- Top plate of a motion simulator's floor base. It carries six leg joints and an electrical cabinet. 80 a year.
- Datum: centre of the top face, 130 mm above the floor; bearings in degrees.
- Leg joints: pairs at bearings 30, 150 and 270, centred 680 mm out and 176 mm to each side. Each has a 95 mm round flange and four M8 screws from below, 70 mm apart radially and 30 mm across.
- Beams underneath: 60 wide, 40 high, centred 602 mm out on those bearings and 440 mm out on 90, 210 and 330. They should be hidden from the side.
- Joint pads underneath: S235, 12 mm thick, 96 mm long radially and 80 mm across, one centred under each leg joint. Each is welded to the plate and to the beam beside it, and the joint's four screws pass through it.
- Steps on bearings 90, 210 and 330 reach 560 mm out.
- Panel spacers, M4: one at the centre, three at 500 mm (30, 150, 270), three at 330 mm (90, 210, 330).
- A 25 mm way for floor-anchor tools runs down 450 mm out on bearings 90, 210 and 330, 283 mm to each side.
- Each leg pushes or pulls up to 8,140 N.

The plate has to join six heavily loaded joints, hide its beams and leave a clean edge. One 6 mm S235 sheet does this: laser-cut as a hexagon, folded down on all six sides and welded shut at the corners.

The sheet can't carry a joint alone. A joint's centre lies 48 mm outside the edge of its beam, so 8,140 N bends the plate there with 391 N m. Over the flange's 95 mm, that is about 685 MPa in 6 mm of sheet, and S235 yields at 235. With the 12 mm pad welded on, the section is 18 mm thick and 80 mm wide, and the stress is about 90 MPa.

The short sides stand 740 mm out. The bend takes the last 12 mm, so the flat ends at 728, and the joint flanges reach 727.5. A millimetre less, and they would overhang the bend. The long sides stand at 565, just beyond the steps. Their flat ends at 553, so the steps' 3 mm front walls stand over the bend, and their weld has a gap of 0.7 to 2.3 mm to fill.

The skirts are 48 mm deep overall. Under the 6 mm top they cover the 40 mm beams with 2 mm to spare, and they stiffen the rim.

The 24 joint holes are 9 mm, for M8. They and the seven M4 threads are drilled from one template after folding, so that bending cannot shift them. Six 25 mm holes let the anchor drill and socket through.

CAD program (build123d, mm):

```python
"""Plinth. Folded tray; its corners are welded shut."""

from math import cos, radians, sin
from build123d import *

CORNERS = (270, 30, 150)  # where the leg pairs stand
ARMS = (330, 90, 210)  # where the steps lie
LOW_R, LOW_HALF = 680, 176
CLEAR = {3: 3.4, 4: 4.5, 5: 5.5, 6: 6.6, 8: 9}
PLINTH_SHORT = 740
PLINTH_LONG = 565
PLINTH_H = 48
PLINTH_T = 6
PLINTH_BEND = 6
SIDE_BEAM_R = 440
FOOT_HALF = 330
ANCHOR_AT = 48
ANCHOR_TURN = 12
ANCHOR_WAY = 25
SPACER_RS = (500, 330)
BOLT_X = 15
BOLT_Y = 35
SIDES = (-1, 1)


def polar(r, angle, across=0):
    """The point r out along a bearing, and so far to its left."""
    a = radians(angle)
    return r * cos(a) - across * sin(a), r * sin(a) + across * cos(a)


def half_side(own, neighbour):
    """Half a hexagon's side that lies `own` from the middle, between sides that lie `neighbour` from it."""
    return (neighbour - own / 2) / sin(radians(60))


def hexagon(short, long):
    """Corners of the base's hexagons."""
    return [polar(short, a, s * half_side(short, long)) for a in CORNERS for s in SIDES]


def fold(a, b, z, t, r, leg, more=0):
    """A flange folded down from the edge a to b of a sheet whose top is at z; it lies right of that edge, and past the bend it is `more` longer at each end."""
    a, b = Vector(*a, z - r - t), Vector(*b, z - r - t)
    along = (b - a).normalized()
    plane = Plane(b, x_dir=along.cross(Vector(0, 0, 1)), z_dir=-along)
    with BuildPart() as flange:
        with BuildSketch(plane):
            Circle(r + t)
            Circle(r, mode=Mode.SUBTRACT)
            Rectangle(r + t, r + t, align=Align.MIN, mode=Mode.INTERSECT)
        extrude(amount=(b - a).length)
        with BuildSketch(plane.offset(-more)):
            with Locations((r, 0)):
                Rectangle(t, leg - r - t, align=(Align.MIN, Align.MAX))
        extrude(amount=(b - a).length + 2 * more)
    return flange.part


BOLTS = [(i * BOLT_X, j * BOLT_Y) for i in SIDES for j in SIDES]
PLINTH_BOLTS = [polar(LOW_R + y, a, s * LOW_HALF + x) for a in CORNERS for s in SIDES for x, y in BOLTS]
SPACERS = [(0, 0)] + [polar(r, a) for r, bearings in zip(SPACER_RS, (CORNERS, ARMS)) for a in bearings]
ANCHOR_R, ANCHOR_HALF = SIDE_BEAM_R + ANCHOR_AT * sin(radians(ANCHOR_TURN)), FOOT_HALF - ANCHOR_AT * cos(radians(ANCHOR_TURN))

edge = PLINTH_T + PLINTH_BEND
corners = hexagon(PLINTH_SHORT - edge, PLINTH_LONG - edge)
with BuildPart() as plinth:
    with BuildSketch():
        Polygon(*corners, align=None)
        with Locations(*PLINTH_BOLTS):
            Circle(CLEAR[8] / 2, mode=Mode.SUBTRACT)
        with Locations(*SPACERS):
            Circle(4 / 2, mode=Mode.SUBTRACT)
        with Locations(*[polar(ANCHOR_R, a, s * ANCHOR_HALF) for a in ARMS for s in SIDES]):
            Circle(ANCHOR_WAY / 2, mode=Mode.SUBTRACT)
    extrude(amount=-PLINTH_T)
    for a, b in zip(corners, corners[1:] + corners[:1]):
        add(fold(a, b, 0, PLINTH_T, PLINTH_BEND, PLINTH_H, PLINTH_BEND / 2))

result = plinth.part
```
